This body of a small servo carries the motor, the angle sensor and the gear pins. Sizes in mm; x from its middle toward the lead, z from the servo's underside; axes at y 0.
- Joints: cover z 3.8, top z 24. Outline 40×19.6, corners 1.2; top's inside 38.2×17.3, less a 1.8 radius round each screw.
- Four 2 mm screws pass at (±17.7, ±7.5).
- Motor: x -8.7, face z 19.3, can 17×15.2, nose 5×1.4, keyhole 2 at x -14.3; pinion 3.5, to z 23.7.
- Sensor: x 10.5, face z 18.7, 10 square, bush 5×2.3, shaft 3 upward; screw ear x 3.25, z 16.2.
- Output gear: bore 5.26, z 24.4 to 28; 75 N sideways.
- Pins 1.5: x -0.45, foot z 19.8; x -9.45, foot z 25.3.
- Gears on them: 14.2 from z 22.2; 15.4 from z 23.7, hollow 6.8 to z 28.4.
- Board: back z 3.8; edge scallops x 10.5, y ±7.9.
- Lead grommet's neck: 6 wide, z 1.5 to 4.7.
- 200,000 a year.

Motor and sensor hang below and the gears stand above, so one deck, 1.1 mm thick, seats them all. Everything draws up or down, so the part is moulded in ABS without slides.

The second pin stands almost over the motor pinion. A 6.2 mm hood bridges the pinion, opens toward the first gear and carries the pin on a 3.2 mm boss inside the gear's hollow. Pin holes of 1.48 mm give a press fit.

The output gear turns on a 5.2 mm spigot, bored for the sensor's shaft. With 75 N acting 1.8 mm above its foot, 135 N mm / 11.6 mm³ gives 12 MPa, which ABS carries. Six ribs fan out from its collar.

Side walls are 1 mm, because the motor fills the width. Four crush ribs grip the can and a peg in its keyhole takes its torque. A 0.8 mm lip locates the top. The lead's notch is 0.3 mm narrower than the neck, to squeeze it.

The model, in CadQuery:

```python
"""Middle case."""

import math
import cadquery as cq

LENGTH = 40
WIDTH = 19.6
CORNER = 1.2
LOW_SEAM, TOP_SEAM = 3.8, 24
WALL, SIDE_WALL = 1.1, 1  # the middle case is thinner beside the motor
DRAFT, DEEP_DRAFT, LIP_DRAFT = 1, 0.5, 3
PLAY, GAP, CLEAR = 0.05, 0.1, 0.2  # a side: at the lip, at a guide, beside a part that is located elsewhere
END_FLOAT, FACE_GAP = 0.2, 0.5  # along a stack of gears, and between wheels that overlap
CRUSH, CRUSH_RIB = 0.045, 0.7  # how far a crush rib stands into what it grips, and its width
LEAD_IN, ROOT_R = 0.3, 0.3
MERGE = 0.2  # how far a rib runs on into the wall that carries it
TOP_ROOM = (38.2, 17.3)
TOP_POST = 1.8
DECK, DECK_UNDER, MOTOR_Z, POT_Z = 21.8, 20.7, 19.3, 18.7  # the deck's faces, and the two seats under it
RIB, LEDGE, LIP_H, LIP_WINDOW, LOW_POST = 0.9, 1.6, 0.8, 6, 2.2
SEAT_D, CRADLE_Z, POT_BOSS = 7.2, 12, 4.1
HOOD_D, HOOD_BORE, HOOD_CEILING, HOOD_TOP = 6.2, 4.2, 24.2, 25.4  # bridges the pinion
COLLAR_D, COLLAR_Z, SPIGOT_D, SPIGOT_Z, SPIGOT_BORE = 6.6, 24.3, 5.2, 27.8, 3.4
COLLAR_RIBS, COLLAR_RIB_STEP, COLLAR_RIB_Z = 6, 50, 23.7  # a fan that is open toward gear 1
NECK_W = 6
NECK_Z = (1.5, 4.7)
NECK_SQUEEZE = 0.3
SCREW_X, SCREW_Y = 17.7, 7.5
SCREW_HOLE = 2.2
SCREW_PILOT = 1.65
STAGE_1_CENTRES, STAGE_1_FACE = 8.25, 1
STAGE_2_CENTRES = 9
STAGE_4_CENTRES = 10.95


def tan(degrees):
    return math.tan(math.radians(degrees))


OUTPUT_X = 10.5
CENTRE_X = OUTPUT_X - STAGE_4_CENTRES
END_X = CENTRE_X - STAGE_2_CENTRES
MOTOR_X = CENTRE_X - STAGE_1_CENTRES
GEAR_1_Z = 22.2  # the wheels' undersides
GEAR_2_Z = GEAR_1_Z + STAGE_1_FACE + FACE_GAP
BELL_Z = 28.4
PIN_SEAT = 1.48
PIN_BOSS, END_PIN_BOSS = 3.7, 3.2
GEAR_1_WAY, GEAR_2_WAY = 14.9, 16.1  # gear 1 drops past the hood, and gear 2 dips into the rim, inside these diameters
CENTRE_PIN_Z = 19.8
END_PIN_Z = 25.3
MOTOR_D = 17
KEY_X, KEY_HOLE, KEY_DEPTH = -5.6, 2, 1.2  # the hole in its face that clocks it
NOSE_D = 5
NOSE_L = 1.4
POT_SIDE, POT_H, POT_BUSH_D, POT_BUSH_L = 10, 4.5, 5, 2.3
POT_EAR_X = -7.25
POT_EAR_T = 2
POT_EAR_Z = POT_Z - POT_H
BOARD_T = 0.8
BOARD_RIBS_X = (0.5, OUTPUT_X)
BOARD_PEG_Y = 8
SCREW_PLACES = [(sx * SCREW_X, sy * SCREW_Y) for sx in (-1, 1) for sy in (-1, 1)]
LOW_ROOM = (LENGTH - 2 * WALL, WIDTH - 2 * SIDE_WALL)


def post(at, d, z0, z1, draft=DRAFT, tip_r=0.0):
    """A round boss or core pin, d across at z0, that narrows toward z1; its tip may be rounded."""
    tip = (d / 2 - abs(z1 - z0) * tan(draft), z1)
    profile = cq.Sketch().polygon([(d / 2, z0), tip, (0, z1), (0, z0), (d / 2, z0)])
    if tip_r:
        profile = profile.vertices(cq.selectors.NearestToPointSelector((*tip, 0))).fillet(tip_r)
    return cq.Workplane("XZ").placeSketch(profile).revolve(360, (0, 0, 0), (0, 1, 0)).translate((*at, 0))


def socket(at, d, z0, z1, draft=0):
    """A hole that opens at z0 with a lead-in and ends at z1."""
    depth = z1 - z0
    return (
        cq.Workplane("XZ")
        .polyline([(0, z0), (d / 2 + LEAD_IN * tan(30), z0), (d / 2, z0 + math.copysign(LEAD_IN, depth)),
                   (d / 2 - abs(depth) * tan(draft), z1), (0, z1)])
        .close()
        .revolve(360, (0, 0, 0), (0, 1, 0))
        .translate((*at, 0))
    )


def crush_rib(at, z0, z1):
    """A round rib that grows from a blind hole's floor at z0, and ends with a lead-in short of its mouth at z1."""
    return post(at, CRUSH_RIB, z0, z1 - math.copysign(LEAD_IN, z1 - z0), 0, tip_r=ROOT_R)


def rib(x_range, y_range, z0, z1, draft=DEEP_DRAFT):
    """A rib that grows from z0 and has the given outline at its free edge z1."""
    length, width = (abs(b - a) for a, b in (x_range, y_range))
    more = 2 * abs(z1 - z0) * tan(draft)
    return (
        cq.Workplane("XY", origin=(sum(x_range) / 2, sum(y_range) / 2, z0))
        .rect(length + more, width + more)
        .workplane(offset=z1 - z0)
        .rect(length, width)
        .loft(ruled=True)
    )


def room(size, post_r, z0, z1, draft, inset=0.0, end_r=0.0):
    """The inside of a case part between its four corner posts; it narrows from z0 to z1, where its edges may be rounded."""
    sections = []
    for z in (z0, z1):
        less = inset + abs(z - z0) * tan(draft)
        r = post_r + less
        x, y = size[0] / 2 - less, size[1] / 2 - less
        near_x, near_y = SCREW_X - r, SCREW_Y - r
        mid_x, mid_y = SCREW_X - r * math.sqrt(0.5), SCREW_Y - r * math.sqrt(0.5)
        outline = (
            cq.Workplane("XY", origin=(0, 0, z))
            .moveTo(-near_x, y)
            .lineTo(near_x, y)
            .lineTo(near_x, SCREW_Y)
            .threePointArc((mid_x, mid_y), (SCREW_X, near_y))
            .lineTo(x, near_y)
            .lineTo(x, -near_y)
            .lineTo(SCREW_X, -near_y)
            .threePointArc((mid_x, -mid_y), (near_x, -SCREW_Y))
            .lineTo(near_x, -y)
            .lineTo(-near_x, -y)
            .lineTo(-near_x, -SCREW_Y)
            .threePointArc((-mid_x, -mid_y), (-SCREW_X, -near_y))
            .lineTo(-x, -near_y)
            .lineTo(-x, near_y)
            .lineTo(-SCREW_X, near_y)
            .threePointArc((-mid_x, mid_y), (-near_x, SCREW_Y))
            .close()
        )
        sections.append(outline.val())
    inside = cq.Workplane(obj=cq.Solid.makeLoft(sections, True))
    if end_r:
        inside = inside.faces(">Z" if z1 > z0 else "<Z").edges().fillet(end_r)
    return inside


def gear_1_way():
    """The room that gear 1 needs as it drops past the hood."""
    return post((CENTRE_X, 0), GEAR_1_WAY, HOOD_TOP, DECK, LIP_DRAFT)


def pinion_way():
    return post((MOTOR_X, 0), HOOD_BORE, MOTOR_Z, HOOD_CEILING)


def spigot_way():
    return post((OUTPUT_X, 0), SPIGOT_BORE, POT_Z, SPIGOT_Z, DEEP_DRAFT)


def screw_cores():
    """Each screw's way through the middle case is cored from both ends."""
    middle = (LOW_SEAM + TOP_SEAM) / 2
    mouth = SCREW_HOLE + 2 * (middle - LOW_SEAM) * tan(DEEP_DRAFT)
    return [post(at, mouth, z, middle, DEEP_DRAFT) for z in (LOW_SEAM, TOP_SEAM) for at in SCREW_PLACES]


def relief_notch():
    """It lies across the lower seam and squeezes the relief's neck; each part of it has a lead-in at the seam."""
    half, low, high = (NECK_W - NECK_SQUEEZE) / 2, NECK_Z[0] + NECK_SQUEEZE / 2, NECK_Z[1] - NECK_SQUEEZE / 2
    flank = [(half, low), (half, LOW_SEAM - LEAD_IN), (half + LEAD_IN, LOW_SEAM), (half, LOW_SEAM + LEAD_IN), (half, high)]
    return (
        cq.Workplane("YZ", origin=(LENGTH / 2, 0, 0))
        .polyline(flank + [(-y, z) for y, z in reversed(flank)])
        .close()
        .extrude(-2 * WALL)
    )


wall_y, pot_screw_x = LOW_ROOM[1] / 2, OUTPUT_X + POT_EAR_X
centre_pad, end_pad = GEAR_1_Z - END_FLOAT / 3, BELL_Z - END_FLOAT / 2
hood = (
    post((END_X, 0), HOOD_D, DECK, HOOD_TOP)
    .cut(gear_1_way())
    .union(post((END_X, 0), END_PIN_BOSS, HOOD_TOP, end_pad, DEEP_DRAFT))
)

collar_rib = rib((SPIGOT_D / 2, LENGTH / 3), (-WALL / 2, WALL / 2), DECK, COLLAR_RIB_Z, DRAFT)
collar_ribs = cq.Workplane("XY")
for i in range(COLLAR_RIBS):
    angle = COLLAR_RIB_STEP * (i - (COLLAR_RIBS - 1) / 2)
    collar_ribs = collar_ribs.union(collar_rib.rotate((0, 0, 0), (0, 0, 1), angle).translate((OUTPUT_X, 0, 0)))
collar_ribs = collar_ribs.intersect(room(TOP_ROOM, TOP_POST, TOP_SEAM + LIP_H, DECK, DRAFT, RIB / 2))

case = (
    cq.Workplane("XY", origin=(0, 0, LOW_SEAM))
    .placeSketch(cq.Sketch().rect(LENGTH, WIDTH).vertices().fillet(CORNER))
    .extrude(TOP_SEAM - LOW_SEAM, taper=DEEP_DRAFT)
    .cut(room(LOW_ROOM, LOW_POST, LOW_SEAM, DECK_UNDER, DEEP_DRAFT, end_r=ROOT_R))
)

# The lip that locates the top case, open beside gear 2's wheel, with the gear deck sunk inside it
case = (
    case.union(room(TOP_ROOM, TOP_POST, TOP_SEAM, TOP_SEAM + LIP_H, LIP_DRAFT, PLAY))
    .cut(room(TOP_ROOM, TOP_POST, TOP_SEAM + LIP_H, DECK, DRAFT, RIB + 2 * PLAY))
    .cut(rib((END_X - LIP_WINDOW / 2, END_X + LIP_WINDOW / 2), (-WIDTH, WIDTH), TOP_SEAM + LIP_H, TOP_SEAM, LIP_DRAFT))
    .cut(post((END_X, 0), GEAR_2_WAY, TOP_SEAM + LIP_H, GEAR_2_Z - FACE_GAP))
)

# On the deck: the hood with the end pin's boss, gear 1's pad, and the output's ribbed collar and spigot
spigot = post((OUTPUT_X, 0), SPIGOT_D, COLLAR_Z, SPIGOT_Z, 0).faces(">Z").edges("%CIRCLE").chamfer(LEAD_IN)
case = (
    case.union(hood)
    .union(post((CENTRE_X, 0), PIN_BOSS, DECK, centre_pad))
    .union(post((OUTPUT_X, 0), COLLAR_D, DECK, COLLAR_Z))
    .union(spigot)
    .union(collar_ribs)
)

# Under the deck: seats, the motor's cradle with four crush ribs and a peg, the potentiometer's cheeks and screw boss,
# and ribs down to the board, with its two pegs
for x, d, z in ((MOTOR_X, SEAT_D, MOTOR_Z), (OUTPUT_X, SEAT_D, POT_Z), (CENTRE_X, PIN_BOSS, MOTOR_Z)):
    case = case.union(post((x, 0), d, DECK_UNDER, z))
cradle = MOTOR_D / 2 + CLEAR
case = case.union(rib((MOTOR_X + cradle, MOTOR_X + cradle + RIB), (-wall_y, wall_y), DECK_UNDER, CRADLE_Z))
case = case.union(rib((-LOW_ROOM[0] / 2, MOTOR_X - cradle), (-RIB / 2, RIB / 2), DECK_UNDER, CRADLE_Z))
crush_r = (MOTOR_D + CRUSH_RIB) / 2 - CRUSH
for x, y in ((crush_r, 0), (0, crush_r), (-crush_r, 0), (0, -crush_r)):
    case = case.union(crush_rib((MOTOR_X + x, y), DECK_UNDER, CRADLE_Z))
case = (
    case.union(post((MOTOR_X + KEY_X, 0), KEY_HOLE - PLAY, DECK_UNDER, MOTOR_Z - KEY_DEPTH + CLEAR, DEEP_DRAFT, tip_r=ROOT_R))
    .union(post((pot_screw_x, 0), POT_BOSS, DECK_UNDER, POT_EAR_Z + POT_EAR_T, DEEP_DRAFT))
    .union(rib((MOTOR_X + cradle + RIB / 2, pot_screw_x), (-POT_BOSS / 3, POT_BOSS / 3), DECK_UNDER, POT_EAR_Z + POT_EAR_T))
)
cheek = POT_SIDE / 2 + GAP
for side in (-1, 1):
    case = case.union(rib((OUTPUT_X - POT_SIDE / 3, OUTPUT_X + POT_SIDE / 3), (side * cheek, side * (cheek + RIB)), DECK_UNDER, POT_EAR_Z + POT_EAR_T))
    case = case.union(rib((OUTPUT_X - RIB / 2, OUTPUT_X + RIB / 2), (side * (cheek + RIB / 2), side * wall_y), DECK_UNDER, POT_EAR_Z + POT_EAR_T))
    for x in BOARD_RIBS_X:
        case = case.union(rib((x - RIB / 2, x + RIB / 2), (side * (wall_y - LEDGE), side * (wall_y + MERGE)), DECK_UNDER, LOW_SEAM))
    case = case.union(post((OUTPUT_X, side * (BOARD_PEG_Y + CRUSH_RIB / 2)), CRUSH_RIB, LOW_SEAM, LOW_SEAM - BOARD_T, LIP_DRAFT, tip_r=CLEAR))

# Bores
case = (
    case.cut(socket((MOTOR_X, 0), NOSE_D + PLAY, MOTOR_Z, MOTOR_Z + NOSE_L + CLEAR))
    .cut(pinion_way())
    .cut(socket((OUTPUT_X, 0), POT_BUSH_D + GAP, POT_Z, POT_Z + POT_BUSH_L + CLEAR))
    .cut(spigot_way())
    .cut(socket((CENTRE_X, 0), PIN_SEAT, centre_pad, CENTRE_PIN_Z))
    .cut(socket((END_X, 0), PIN_SEAT, end_pad, END_PIN_Z))
    .cut(socket((pot_screw_x, 0), SCREW_PILOT, POT_EAR_Z + POT_EAR_T, DECK_UNDER, DEEP_DRAFT))
)
for core in screw_cores():
    case = case.cut(core)
case = case.cut(relief_notch())

result = case
```
